- The tilting joint of a robot's wrist, which also hides a pair of bevel gears in grease.
- Datum: the point where tilt axis (left to right) and roll axis (forward) cross.
- It swings 180°, from forward through down to backward, in a fork 48 mm wide whose slot ends 48 mm above the axis.
- Left: a reducer's output, 70 mm in diameter, faces it at 22 mm, with four M4 threads on a 60 mm circle.
- Right: a pivot with a 30 mm spigot and a 70 mm flange meets it at 23.5 mm. Its four holes match the reducer's.
- Front: a head with a 30 mm spigot seats at 49 mm, with four M4 screws, 32 mm apart across and 40 mm upright.
- The gears reach 20 mm along each axis and are about 22 mm across.
- Tilt torque 48 N·m. 150 a year.

Two crossing 30 mm bores form the gear room and centre the two spigots as well. The bore from the right stops 17 mm past the middle, which leaves a 5 mm web that closes the grease room toward the reducer.

The body is 47 mm wide, 0.5 mm clear of the fork on each side. It is round about the tilt axis at 38 mm radius, so it turns 10 mm below the slot's end. A neck 60 mm high runs forward to the head's face.

On the left, a recess 1.5 mm deep centres the reducer. Four clearance holes run right through, so long M4 screws clamp pivot, knuckle and reducer together. The torque asks 48 / 0.030 / 4 = 400 N of friction at each.

The bores must meet squarely, so the part is milled and bored from a block of 6061-T6.

CAD program (CadQuery, mm):

```python
"""Knuckle."""

import cadquery as cq

KNUCKLE_W, KNUCKLE_R, NECK_H, NECK_L = 47, 38, 60, 49
TILT_OUT_D, TILT_OUT_FACE, TILT_OUT_BOLTS, TILT_OUT_COUNT = 70, 22, 60, 4  # size 20
SPIGOT_D = 30
PITCH = {3: 0.5, 4: 0.7, 5: 0.8, 6: 1, 8: 1.25, 10: 1.5, 12: 1.75, 16: 1.5, 20: 1.5}
CLEAR = {3: 3.4, 4: 4.5, 5: 5.5, 6: 6.6, 8: 9, 10: 11}


def tapped(d, depth):
    """A hole into the joint face that ends in the drill's point."""
    core = d - PITCH[d]
    end = depth + 3 * PITCH[d]
    return (
        cq.Workplane("XZ")
        .polyline([(0, 0), (d / 2, 0), (d / 2, -depth), (core / 2, -depth), (core / 2, -end), (0, -end - 0.18 * core)])
        .close()
        .revolve(360, (0, 0), (0, 1))
        .val()
    )


def make_knuckle():
    half = KNUCKLE_W / 2
    neck = cq.Workplane("YZ").center(-NECK_L / 2, 0).rect(NECK_L, NECK_H).extrude(half, both=True)
    part = (
        cq.Workplane("YZ")
        .circle(KNUCKLE_R)
        .extrude(half, both=True)
        .union(neck)
        .edges("|X")
        .filter(lambda e: -NECK_L + 1 < e.Center().y < 0)
        .fillet(12)
    )

    # left recess, right and front spigot bores
    part = part.cut(
        cq.Workplane("YZ", origin=(-half, 0, 0)).circle((TILT_OUT_D + 0.03) / 2).extrude(half - TILT_OUT_FACE)
    )
    part = part.cut(cq.Workplane("YZ", origin=(-17, 0, 0)).circle(SPIGOT_D / 2).extrude(half + 17))
    part = part.faces(">X").edges(cq.selectors.RadiusNthSelector(1)).chamfer(0.5)
    part = part.cut(cq.Workplane("XZ").circle(SPIGOT_D / 2).extrude(NECK_L))
    part = part.faces("<Y").edges("%CIRCLE").chamfer(0.5)

    # bolt holes
    part = part.cut(
        cq.Workplane("YZ")
        .polarArray(TILT_OUT_BOLTS / 2, 180 / TILT_OUT_COUNT, 360, TILT_OUT_COUNT)
        .circle(CLEAR[4] / 2)
        .extrude(half, both=True)
    )
    hole = tapped(4, 11)
    for x in (-16, 16):
        for z in (-20, 20):
            part = part.cut(cq.Workplane(obj=hole).translate((x, -NECK_L, z)).rotate((x, -NECK_L, z), (x + 1, -NECK_L, z), 90))
    return part


result = make_knuckle()
```
